- Closes a potted thyristor module, supports three busbar terminals and guides two trigger plugs. 200,000 a year.
- Datum: module middle, x across, y along; heights from the heat sink.
- Housing rim: 67 × 19.6 mm at height 20.5, rising to 22 beyond y = 31. Chamber 16.7 × 64.9 mm; wet resin at 18.3. A dam, 1.2 mm thick, along x = 0 and y = −17 reaches 19; it keeps the resin out of an air shaft at x ≥ 1.2, y ≥ −15.8.
- Terminals at y = 25, 5, −15: upright strips, 1.2 × 10 mm, at x = −6.1. They are folded afterwards into 10 mm wide pads, undersides at 28.8.
- Under each pad: M5 nut, 8 mm across flats, 4.7 high. Screw tips reach down to 22.
- Blades, 0.8 × 2.8 mm: x = ±2.8 and ±6.8, y = −29.8, tops at 29; 7.5 mm stays free.
- Loads: 200 N push per pad, 3 Nm per screw.
- Between terminals: 12 mm creepage. Flame class V-0.

Each pad rests on a pedestal 12 mm wide and 3 mm above the deck. A push goes straight into it, and the surface path to the next pad is about 1 + 3 + 8 + 3 + 1 = 16 mm against the 12 asked.

A hexagonal pocket stops the nut turning and holds it 0.2 mm below the pad. Tightening lifts it against the copper, so the plastic is not clamped. The blind well below ends 1.5 mm beyond the longest screw and keeps resin out.

No screws or clips hold the cover. Outside the dam, its lip and partitions dip 1.4 mm into the wet resin, which fixes them; over the dam and the air shaft they end at 19.3, 0.3 mm clear of the dam, and hold nothing. The partitions also lengthen the path from leg to leg.

The terminal slots widen underneath, so the cover finds all three strips as it drops. Their upper edge is relieved for the fold.

Glass-filled V-0 PBT is moulded without slides: every pocket, slot and well opens up or down.

The part in build123d (millimetres):

```python
"""Cover."""

from math import radians, tan
from build123d import *

LENGTH, WIDTH, HEIGHT = 93, 20, 30
AC_Y, PITCH = 25, 20
PLUS_Y, MINUS_Y = AC_Y - PITCH, AC_Y - 2 * PITCH
TERMINAL_YS = AC_Y, PLUS_Y, MINUS_Y
NUT_AF = 8
NUT_H = 4.7
STRIP_T = 1.2
LEG_X = -6.1
PAD_W = 10
DRAFT = 0.5
WALL = 1.6
PLAY = 0.1
INNER_R = 0.8
EDGE_R = 0.3
SKIRT_Z = 0.2
SEAM_Z = 20.5
STEP_Z = 22
BODY_L = 67
STEP_Y = 31
STEP_LEAN = 0.3
BODY_W = WIDTH - 2 * (SEAM_Z - SKIRT_Z) * tan(radians(DRAFT))
ROOM_W = 16.6
ROOM_L = 64.8
DAM_X = 0
DAM_Y = -17
DAM_Z = 19
DAM_PLAY = 0.3
RIM_Z, DECK_Z, PEDESTAL_Z, BARRIER_Z = 24.7, 25.8, HEIGHT - STRIP_T, 28.8
BARRIER_Y, BARRIER_T, BARRIER_CUT, WELL_FLOOR, DECK_R = -27.3, 1.2, 1.1, 1, 0.5
RIM_T = 0.9  # the wells' rim is thickened so that it fills
PEDESTAL_BACK, PEDESTAL_FRONT, PEDESTAL_L, PEDESTAL_CUT, PEDESTAL_R = -9.7, 7.5, 12, (2.3, 1.8), 0.8
LIP_W, LIP_L, LIP_Z, LIP_T = ROOM_W - PLAY, ROOM_L - PLAY, 16.9, 0.8
PARTITION_YS, FROM_Y = (PLUS_Y - PITCH / 2, PLUS_Y + PITCH / 2), (Align.CENTER, Align.MIN)
POCKET_PLAY, SCREW_ROOM_D, SCREW_DEPTH, BOSS_WALL, NUT_FLOAT = 0.15, 5.6, 9.5, 1.2, 0.2
SLOT_PLAY, SLOT_LEAD, FOLD_EASE = 0.2, 0.4, 0.6
NUT_Z = PEDESTAL_Z - NUT_FLOAT - NUT_H
TAB_W = 2.8
TAB_T = 0.8
TAB_XS = (-6.8, -2.8, 2.8, 6.8)
TAB_Y = -29.8


def bays():
    """The rooms under the cover: one for each power terminal and one for each pair of tabs"""
    back, width = BARRIER_Y + BARRIER_T, LIP_W - 2 * LIP_T
    with BuildPart() as rooms:
        with BuildSketch(Plane.XY.offset(LIP_Z)):
            with Locations((0, back)):
                Rectangle(width, AC_Y + PEDESTAL_L / 2 - back, align=FROM_Y)
            with Locations(*[(0, y) for y in PARTITION_YS]):
                Rectangle(WIDTH, BARRIER_T, mode=Mode.SUBTRACT)
        extrude(amount=DECK_Z - WALL - LIP_Z, taper=DRAFT)
        with BuildSketch(Plane.XY.offset(LIP_Z)):
            with Locations((0, BARRIER_Y)):
                Rectangle(width, LIP_L / 2 - LIP_T + BARRIER_Y, align=(Align.CENTER, Align.MAX))
            Rectangle(BARRIER_T, LENGTH, mode=Mode.SUBTRACT)
        extrude(amount=SEAM_Z - LIP_Z, taper=DRAFT)
    return rooms.part


end, back, under = BODY_L / 2, BARRIER_Y + BARRIER_T, DECK_Z - WALL
places = [(0, y) for y in TERMINAL_YS]
with BuildPart() as cover:
    # Deck, with the seam's step at its far end
    with BuildSketch(Plane.XY.offset(SEAM_Z)):
        RectangleRounded(BODY_W, BODY_L, DECK_R + PLAY)
    extrude(amount=DECK_Z - SEAM_Z, taper=DRAFT)
    fillet(cover.edges().group_by(Axis.Z)[-1], DECK_R)
    with BuildSketch(Plane.YZ):
        Polygon((STEP_Y - PLAY, SEAM_Z), (end, SEAM_Z), (end, STEP_Z), (STEP_Y + STEP_LEAN - PLAY, STEP_Z), align=None)
    extrude(amount=WIDTH, both=True, mode=Mode.SUBTRACT)
    # Two plug wells, with a rib between them and a barrier behind
    with BuildSketch(Plane.XY.offset(SEAM_Z)), Locations((0, -end)):
        Rectangle(BODY_W, end + back, align=FROM_Y)
    extrude(amount=BARRIER_Z - SEAM_Z, taper=DRAFT)
    top = cover.edges().group_by(Axis.Z)[-1]
    chamfer(top.sort_by(Axis.Y)[:3], BARRIER_CUT)
    for rim, floor in ((-WALL, RIM_Z), (RIM_T, SEAM_Z + WELL_FLOOR)):
        with BuildSketch(Plane.XY.offset(BARRIER_Z)):
            with Locations((BARRIER_T / 2, BARRIER_Y)):
                Rectangle((BODY_W - BARRIER_T) / 2 - rim, end + BARRIER_Y - rim, align=(Align.MIN, Align.MAX))
            mirror(about=Plane.YZ)
        extrude(amount=floor - BARRIER_Z, taper=DRAFT, mode=Mode.SUBTRACT)
    fillet(cover.edges().filter_by_position(Axis.Z, SEAM_Z + 1, RIM_Z - 1).sort_by(Axis.Y)[:2], EDGE_R)
    with Locations(*[(x, TAB_Y, SEAM_Z) for x in TAB_XS]):
        Box(TAB_T + 2 * POCKET_PLAY, TAB_W + 2 * POCKET_PLAY, 2 * WELL_FLOOR, mode=Mode.SUBTRACT)
    # Three pedestals, which run out to the deck's edge behind and carry the pads
    half, (cut_x, cut_y) = PEDESTAL_L / 2, PEDESTAL_CUT
    with BuildSketch(*[Plane((0, y, DECK_Z - DECK_R)) for y in TERMINAL_YS]) as pedestal:
        Polygon((PEDESTAL_BACK, -half), (PEDESTAL_FRONT - cut_x, -half), (PEDESTAL_FRONT, cut_y - half),
                (PEDESTAL_FRONT, half - cut_y), (PEDESTAL_FRONT - cut_x, half), (PEDESTAL_BACK, half), align=None)
        fillet(pedestal.vertices().group_by(Axis.X)[0], PEDESTAL_R)
    extrude(amount=PEDESTAL_Z - DECK_Z + DECK_R, taper=2 * DRAFT)
    fillet(cover.edges().filter_by_position(Axis.Z, PEDESTAL_Z - 0.01, PEDESTAL_Z + 0.01), EDGE_R)
    # The lip and its partitions dip into the wet resin, which holds the cover; over the dam and the air shaft they are cut short
    with BuildPart():
        with BuildSketch(Plane.XY.offset(LIP_Z)):
            RectangleRounded(LIP_W, LIP_L, INNER_R)
        extrude(amount=STEP_Z - LIP_Z, taper=-DRAFT)
        with Locations((0, 0, SEAM_Z)):
            Box(WIDTH, LENGTH, HEIGHT, align=(Align.CENTER, Align.MAX, Align.MIN), mode=Mode.SUBTRACT)
    add(bays(), mode=Mode.SUBTRACT)
    with BuildSketch(Plane.XY.offset(LIP_Z)), Locations((DAM_X - DAM_PLAY, DAM_Y - DAM_PLAY)):
        Rectangle(WIDTH, LENGTH, align=Align.MIN)
    extrude(amount=DAM_Z + DAM_PLAY - LIP_Z, taper=DRAFT, mode=Mode.SUBTRACT)
    # Bosses with a nut pocket and a blind well for the screw's tip
    pocket = NUT_AF / 2 + POCKET_PLAY
    for wall, start, mode in ((BOSS_WALL, under, Mode.ADD), (0, PEDESTAL_Z, Mode.SUBTRACT)):
        with BuildSketch(Plane.XY.offset(start)), Locations(*places):
            RegularPolygon(pocket + wall, 6, major_radius=False, rotation=30)
        extrude(amount=NUT_Z - wall - start, taper=DRAFT, mode=mode)
        with BuildSketch(Plane.XY.offset(start)), Locations(*places):
            Circle(SCREW_ROOM_D / 2 + wall)
        extrude(amount=HEIGHT - SCREW_DEPTH - wall - start, taper=DRAFT, mode=mode)
    # Terminal slots, with a funnel below, and eased where the strip folds
    slot, mouth = STRIP_T / 2 + SLOT_PLAY, NUT_Z - BOSS_WALL
    with BuildSketch(*[Plane.XZ.offset(-y) for y in TERMINAL_YS]), Locations((LEG_X, 0)):
        Polygon((-slot - SLOT_LEAD, under), (0, mouth), (slot + SLOT_LEAD, mouth), (slot, DECK_Z),
                (slot + PLAY / 2, PEDESTAL_Z - FOLD_EASE), (slot + FOLD_EASE, PEDESTAL_Z),
                (-slot - PLAY / 2, PEDESTAL_Z), (-slot, DECK_Z), align=None)
    extrude(amount=PAD_W / 2 + SLOT_PLAY, both=True, mode=Mode.SUBTRACT)

result = cover.part
```
